On a purge station's gas panel, nitrogen at 172 kPa and 25 standard l/min leaves a regulator at the left end of one row of units and has to enter a pressure transmitter at the left end of the row above. Both connections are weld glands for 6 × 1 mm tube that face left, one 75 mm straight above the other, with their axes 22.7 mm in front of the panel. The panel goes into its cabinet complete, so nothing may stand out past its edge, 46 mm to the left of the glands' ends; the gas must stay clean, and 40 lines are needed a year.

The gas only has to turn round and climb one row, so the line is a flat U of 6 × 1 mm 316L tube. It matches the glands in bore and wall, which leaves no step at the orbital welds to catch dirt. At 172 kPa the wall sees 0.172 × 5/(2 × 1) = 0.4 MPa.

- **Two 90° bends instead of one half circle:** a single bend over 75 mm would have a radius of 37.5 mm and, with the same straight ends, reach 13 + 37.5 + 3 = 53.5 mm, past the panel's edge. With 19 mm bends the tube's outside stays within 35 mm.
- **Straight ends, 13 mm:** they give the welding head tube to clamp before the bend begins.
- **Upright leg:** 37 mm stay straight between the bends.

All of it lies in one plane, parallel to the panel, so the tube needs no turn between its bends.

The part in OpenSCAD (millimetres):

```openscad
// Regulated line. The origin is on the axis at the lower gland's end; +y is up, and +z points away from the panel.

$fn = 96;
eps = 0.01;

ROW_ZS = [465, 540, 615];
// metric tube, orbital-welded to glands of the same bore and wall
TUBE_D = 6;
TUBE_WALL = 1;
TUBE_R = 19;
TUBE_END = 13;

TUBE_LEG = TUBE_END + TUBE_R;
ROW_PITCH = ROW_ZS[1] - ROW_ZS[0];

module bend(r) {
    rotate_extrude(angle = 90)
        translate([TUBE_R, 0])
            circle(r);
}

// solid rod along the line, its open ends lengthened by extra
module rod(r, extra = 0) {
    for (y = [0, ROW_PITCH])
        translate([-TUBE_END - eps, y, 0])
            rotate([0, 90, 0])
                cylinder(r = r, h = TUBE_END + eps + extra);

    translate([-TUBE_LEG, TUBE_R - eps, 0])
        rotate([-90, 0, 0])
            cylinder(r = r, h = ROW_PITCH - 2 * TUBE_R + 2 * eps);

    translate([-TUBE_END, TUBE_R, 0])
        rotate([0, 0, 180])
            bend(r);
    translate([-TUBE_END, ROW_PITCH - TUBE_R, 0])
        rotate([0, 0, 90])
            bend(r);
}

module regulated_line() {
    difference() {
        rod(TUBE_D / 2);
        rod(TUBE_D / 2 - TUBE_WALL, extra = 1);
    }
}

regulated_line();
```
